- Carries a cable chain, and the loose cables leading to it, along the side of a travelling bridge.
- Datum: the bridge's mid-length, the underside of its top plate and the outer face of the rib below that plate.
- Rib: 40 mm high, with M6 threads 20 mm down, at -380, -60 and 250 mm.
- Chain: 50 mm wide, 25 mm high, 55 mm bend radius, its middle 35 mm out from the rib. The top of its upper run is 41 mm above the datum plane.
- Its fixed end has M4 threads at 31 mm, 21 and 49 mm out. The bend's centre travels from 55 to 425 mm.
- Cables arrive at -430 mm and lie flat as far as the chain.
- Frame members lie 137 mm below the datum plane.
- Chain and lines weigh under 3 kg. 30 a year.

The chain's upper run fixes the floor: 41 - 25 - 2 x 55 = -94 mm. A folded channel in 2 mm DC01 puts it there. One wall, 88 mm high, rises past the rib's screws; the other is a 20 mm lip that keeps the lines in.

Inside, the channel is 66 mm wide, which leaves 8 mm on each side of the chain. It runs from -430 to 460 mm, so it carries the incoming cables as well as the chain's lowest run at both ends of travel. Its underside stays 41 mm above the frame.

Three 7 mm holes take M6 button screws. Their low heads leave nearly 5 mm to the passing bend. Two 4.5 mm holes in the floor hold the chain's fixed end. The low lip is folded first, so that the high wall doesn't stand in the brake's way.

The part in build123d (millimetres):

```python
"""Y tray. x = 0 is the bridge's centre line: the rib's outer face lies at x = -85, and outward is -X. y and z count from the brief's datum."""

from typing import NamedTuple
from build123d import *

X, Y, Z = Vector(1, 0, 0), Vector(0, 1, 0), Vector(0, 0, 1)
CUT = Mode.SUBTRACT
CLEAR = {3: 3.4, 4: 4.5, 5: 5.5, 6: 6.6, 8: 9, 10: 11, 12: 13.5}
CBORE = {3: 6.5, 4: 8, 5: 10, 6: 11, 8: 15, 10: 18, 12: 20}


class Bolts(NamedTuple):
    """A set of screws: they enter the clamped piece at points and run along way; grip is its thickness, sink the counterbore."""

    m: int
    length: float
    way: Vector
    grip: float
    sink: float
    points: list
    button: bool = False


def both(half, middle=0):
    return (middle - half, middle + half)


def grid(xs, ys, zs):
    xs, ys, zs = (v if isinstance(v, (tuple, list)) else [v] for v in (xs, ys, zs))
    return [Vector(x, y, z) for x in xs for y in ys for z in zs]


def facing(at, way, across=None):
    """A place at a point, with its z along way."""
    return Location(Plane(origin=at, z_dir=way, x_dir=across or (Y if abs(way.X) > 0.5 else X)))


MODULE_W = 170
TRAY_T = 2


class Chain(NamedTuple):
    """width and height of a link, bend radius, and the runs from the bend's centre to the fixed and the towed end."""

    width: float
    height: float
    radius: float
    fixed: float
    towed: float


Y_CHAIN, Y_CHAIN_AT = Chain(50, 25, 55, 385, 65), (-120, 400)
RIB_H = 40
Y_TRAY_Y, Y_TRAY_W, Y_TRAY_Z = (-430, 460), 70, -96
Y_TRAY_BOLTS = Bolts(6, 12, X, TRAY_T, 0, grid(-MODULE_W / 2 - TRAY_T, (-380, -60, 250), -RIB_H / 2), True)


def rods(points, way, d, length, mode=Mode.ADD):
    with Locations(*[facing(Vector(p) + way * length / 2, way) for p in points]):
        Cylinder(d / 2, length, mode=mode)


def across(axis, at):
    """The sketch plane across an axis: (y, z) across X, (x, z) across Y, (x, y) across Z."""
    return Plane.YZ.offset(at) if axis == X else Plane.XZ.offset(-at) if axis == Y else Plane.XY.offset(at)


def prism(corners, axis, span, mode=Mode.ADD):
    """Extrudes an outline along an axis; a corner's third number is its radius."""
    with BuildSketch(across(axis, min(span))) as outline:
        Polygon(*[p[:2] for p in corners], align=None)
        for u, v, r in (p for p in corners if len(p) > 2 and p[2]):
            fillet(outline.vertices().sort_by_distance((u, v, 0))[0], r)
    extrude(outline.sketch, abs(span[1] - span[0]), dir=axis, mode=mode)


def folded(path, t, axis, span):
    """A strip folded square along a path; its thickness lies to the path's left, and the inside radius equals it."""
    points = [Vector(p) for p in path]
    ways = [(b - a).normalized() for a, b in zip(points, points[1:])]
    lefts = [Z.cross(w) * t for w in ways]
    near, far = [(points[0], 0)], [(points[0] + lefts[0], 0)]
    for k, p in enumerate(points[1:-1]):
        outside = ways[k].cross(ways[k + 1]).Z > 0
        near.append((p, 2 * t if outside else t))
        far.append((p + lefts[k] + lefts[k + 1], t if outside else 2 * t))
    prism([(p.X, p.Y, r) for p, r in near + [(points[-1], 0), (points[-1] + lefts[-1], 0)] + far[::-1]], axis, span)


def drilled(points, way, d, depth):
    rods(points, way, d, depth, CUT)


def spot(place, point):
    return (place * Pos(Vector(point))).position


def heading(place, way):
    return spot(place, way) - place.position


def moved(bolts, *places):
    """The same screws at other places, all pointing the same way."""
    return bolts._replace(points=[spot(place, p) for place in places for p in bolts.points], way=heading(places[0], bolts.way))


def clearance(bolts, extra=0):
    drilled(bolts.points, bolts.way, CLEAR[bolts.m] + extra, bolts.grip)
    if bolts.sink:
        drilled(bolts.points, bolts.way, CBORE[bolts.m], bolts.sink)


def chain_bolts(chain, grip):
    """Up through a tray of that thickness into the fixed end's bracket."""
    return Bolts(4, 10 if grip > TRAY_T else 6, Z, grip, 0, grid(chain.fixed - 16, both(chain.width / 2 - 11), -grip), True)


Y_CHAIN_PLACE = Pos(*Y_CHAIN_AT, Y_TRAY_Z + TRAY_T) * Rot(Z=-90)

near, far = -MODULE_W / 2, -MODULE_W / 2 - Y_TRAY_W
with BuildPart() as p:
    folded([(far, Y_TRAY_Z + 20), (far, Y_TRAY_Z), (near, Y_TRAY_Z), (near, -8)], TRAY_T, Y, Y_TRAY_Y)
    clearance(Y_TRAY_BOLTS, 0.4)
    clearance(moved(chain_bolts(Y_CHAIN, TRAY_T), Y_CHAIN_PLACE))

result = p.part
```
